This is the wheel of a 40 mm electric ducted fan for a model jet: 4.8 N of thrust, about 63,000 rpm in use and up to 70,000, with 0.036 N m at most. The duct's bore is 40.7 mm round it. All distances run forward from the motor's mounting face. The fan's fixed centre, 20.8 mm in diameter, ends at 1.6 mm; four screw heads on a 9 mm circle, each 4 mm across, reach 3.2 mm.

The wheel sits on a metal adapter with a 4.045 mm shank from 1 to 11.5 mm and a hexagon head, 5 mm across flats, from there to 13.5 mm. The motor's front bearing lies just behind the face, so weight far forward makes the shaft whirl. It turns anticlockwise seen from the front, in damp and in summer heat. 10,000 a year.

Speed sets the material. At 70,000 rpm a blade of about 0.085 g pulls with 70 N on a root of 5.6 mm², or 12 MPa, well within nylon with 30% glass.

Hub, spinner and twelve blades are one moulding. The blades twist from 54° at the root to 26° at the tip, because the tip moves twice as fast. They don't overlap seen along the axis, so a plain two-part mould can shape them. The hub's outside is straight, 20.4 mm wide all the way from 2.6 to 8.8 mm, and the nylon's shrinkage frees it. If it widened by 1° toward the rear, it would lock the mould's rear half behind each blade by up to 0.09 mm. At 40 mm across they run about 0.35 mm from the duct.

The hub is 20.4 mm wide to match the fixed centre behind it, and hollow. Its wall is 1.1 mm thick at the rear and 1.2 mm in front, because the inside leans by 1° to let go of the mould's core. It reaches back over the screw heads to 2.6 mm, which brings the weight close to the bearing. Inside, a 7 mm boss stops 0.6 mm short of the heads.

The bore is reamed to 4 mm after the nylon has taken up the room's moisture, so the shank is 0.02 to 0.045 mm tight. A hexagon pocket in the nose takes torque and thrust on the adapter's head. The mould is fed on the axis, so all blades fill alike.

The model, in CadQuery:

```python
"""Rotor. z runs aft from the motor's mounting face, so distances forward of it are negative here."""

from math import cos, radians, tan
import cadquery as cq

GLUE = 0.1  # half of it is the hexagon pocket's play across flats
LEAD_IN = 0.3
ROOT_R = 0.3  # inside corners of injection mouldings
ROTOR_D, BLADES, HUB_Z, HUB_D, HUB_WALL = 40, 12, (-8.8, -2.6), 20.4, 1.1
BLADE_ROWS = ((9.4, 3.5, 4.8, 1.1), (14.7, 5.8, 4.3, 1), (20.3, 8, 3.9, 0.9))  # radius, reach round, reach along, thickness
BLADE_CAMBER, BLADE_EDGE = 0.3, 0.6
DOME_Z, DOME_TIP_D, DOME_MIDDLE, BOSS_D, BOSS_TO = -13.5, 8.4, (7.8, -11.8), 7, -3.8
ROTOR_BORE = 4
ADAPTER_AF = 5
ADAPTER_HEAD_H = 2


def slope(angle):
    return tan(radians(angle))


def middle(pair):
    return (pair[0] + pair[1]) / 2


def length(pair):
    return pair[1] - pair[0]


def blade_line(radius, across, axial):
    """Leading edge, middle and trailing edge of a blade's section, and the way square to its chord."""
    chord = cq.Vector(0, across, axial)
    centre, square = cq.Vector(radius, 0, middle(HUB_Z)), cq.Vector(0, axial, -across).normalized()
    return [centre - chord * 0.5, centre + square * BLADE_CAMBER, centre + chord * 0.5], square


def blade():
    sections = []
    for radius, across, axial, thick in BLADE_ROWS:
        line, square = blade_line(radius, across, axial)
        suction, pressure = (
            [p + square * (way * t / 2) for p, t in zip(line, (BLADE_EDGE, thick, BLADE_EDGE))] for way in (1, -1)
        )
        ends = [cq.Edge.makeLine(a, b) for a, b in ((suction[2], pressure[2]), (pressure[0], suction[0]))]
        sections.append(
            cq.Wire.assembleEdges(
                [cq.Edge.makeThreePointArc(*suction), ends[0], cq.Edge.makeThreePointArc(*pressure[::-1]), ends[1]]
            )
        )
    return cq.Solid.makeLoft(sections)


def make_rotor():
    """Twelve twisted blades that don't overlap, so that a plain mould can shape them, on a hub with its spinner. The hub's
    outside is straight, so that it doesn't catch in the mould's rear half. The hub reaches
    over the motor's screws, so that it runs close to the front bearing. It turns anticlockwise, seen from the front"""
    front, rear = HUB_Z
    rim, boss, lean = HUB_D / 2, BOSS_D / 2, length(HUB_Z) * slope(1)  # only the hub's inside leans
    inside_middle, crotch = (DOME_MIDDLE[0] - HUB_WALL / 2, DOME_MIDDLE[1] + HUB_WALL), (boss + 2 * lean, DOME_Z + HUB_WALL + LEAD_IN)

    envelope = (
        cq.Workplane("XY")
        .circle(ROTOR_D / 2)
        .extrude(2 * -front, both=True)
        .rotate((0, 0, 0), (0, 0, 1), 180 / BLADES)
    )
    trimmed = cq.Workplane(obj=blade()).intersect(envelope).val()
    blades = cq.Workplane("XY").polarArray(0, 0, 360, BLADES).eachpoint(lambda loc: trimmed.moved(loc))

    outline = (
        cq.Workplane("XY")
        .moveTo(DOME_TIP_D / 2, DOME_Z)
        .threePointArc(DOME_MIDDLE, (rim, front))
        .lineTo(rim, rear)
        .lineTo(rim - HUB_WALL, rear)
        .lineTo(rim - HUB_WALL - lean, front + LEAD_IN)
        .threePointArc(inside_middle, crotch)
        .lineTo(boss, BOSS_TO)
        .lineTo(ROTOR_BORE / 2, BOSS_TO)
        .lineTo(ROTOR_BORE / 2, DOME_Z)
        .close()
    )
    section = (
        cq.Sketch()
        .face(outline.val())
        .vertices(cq.selectors.NearestToPointSelector((*crotch, 0)))
        .fillet(2 * ROOT_R)
        .reset()
    )
    hub = (
        cq.Workplane("XZ")
        .placeSketch(section)
        .revolve(360, (0, 0, 0), (0, 1, 0))
        .rotate((0, 0, 0), (0, 0, 1), 180 / BLADES)
    )

    across_flats = ADAPTER_AF + GLUE / 2
    pocket = (
        cq.Workplane("XY", origin=(0, 0, DOME_Z))
        .polygon(6, (across_flats + 2 * ADAPTER_HEAD_H * slope(1)) / cos(radians(30)))
        .workplane(offset=ADAPTER_HEAD_H)
        .polygon(6, across_flats / cos(radians(30)))
        .loft(ruled=True)
    )
    return (
        hub.union(blades)
        .cut(pocket)
        .edges("%CIRCLE")
        .edges(cq.selectors.NearestToPointSelector((0, 0, DOME_Z + ADAPTER_HEAD_H)))
        .chamfer(LEAD_IN)
    )


result = make_rotor()
```
